A heating element's lead leaves the furnace through the wall inside a ceramic tube, and this brick sits over that tube. The tube is already lying in place when the brick is laid.

Heights count from the top of the shelf tile below. A 2 mm mortar bed covers the shelf. The tube is 20 mm outside, runs radially on the brick's middle line with its axis 12 up, and wants 2 mm of mortar all round. The next mortar bed begins at 98. Twelve bricks make the course, with 2 mm joints. Fibre lining starts at radius 635, and the heating ribbon reaches out to radius 517. Expect 750 °C at the most, and 180 bricks a year.

Because the tube is there first, a drilled hole won't do: the brick has to come down over it. So the passage is a notch open at the underside.

The notch is 24 mm wide, the tube's 20 plus 2 mm of mortar at each side. Its top is a half circle round the tube's axis, 22 mm above the brick's underside, so the mortar is equally thick over the crown and there are no sharp inner corners to start a crack. The notch runs straight through from face to face.

The rest is a plain sector of 30° less its joints, from radius 520 to 635 and 96 mm high, which fills the space between the two beds. Over the notch 74 mm of brick remain to bridge it.

Light firebrick is easily sawn and notched, and it insulates, so no mould is needed for a special that only a few places use.

The model, in CadQuery:

```python
"""Low terminal brick; z = 0 is its underside, 2 mm above the top of the shelf tile."""

import math
import cadquery as cq

SHELL_R = 725
BRICK_IN = 520
BRICK_OUT = 635
BRICKS, BRICK_JOINT = 12, 2  # of mortar, in the upright joints and in the beds
BRICK_A = 360 / BRICKS
LOW_BRICK = 96
TUBE_D = 20
ARCH_W = TUBE_D + 2 * BRICK_JOINT  # a joint of mortar lies all round the tube


def sin(degrees):
    return math.sin(math.radians(degrees))


def cos(degrees):
    return math.cos(math.radians(degrees))


def polar(r, azimuth):
    return (r * cos(azimuth), r * sin(azimuth))


def sector(inner, outer, angle, joint=0):
    """A part of a ring about +x, less half a joint at each side."""
    a_in = angle / 2 - math.degrees(math.asin(joint / 2 / inner))
    a_out = angle / 2 - math.degrees(math.asin(joint / 2 / outer))
    return (
        cq.Workplane("XY")
        .moveTo(*polar(inner, -a_in))
        .lineTo(*polar(outer, -a_out))
        .threePointArc((outer, 0), polar(outer, a_out))
        .lineTo(*polar(inner, a_in))
        .threePointArc((inner, 0), polar(inner, -a_in))
        .close()
    )


def arch():
    """The room of a lead-out tube and its mortar, along x, on a shelf."""
    return (
        cq.Workplane("YZ")
        .moveTo(-ARCH_W / 2, 0)
        .lineTo(ARCH_W / 2, 0)
        .lineTo(ARCH_W / 2, ARCH_W / 2)
        .threePointArc((0, ARCH_W), (-ARCH_W / 2, ARCH_W / 2))
        .close()
        .extrude(SHELL_R)
    )


height = LOW_BRICK

brick = (
    sector(BRICK_IN, BRICK_OUT, BRICK_A, BRICK_JOINT)
    .extrude(height)
    .cut(arch().translate((0, 0, -BRICK_JOINT)))
)

result = brick
```
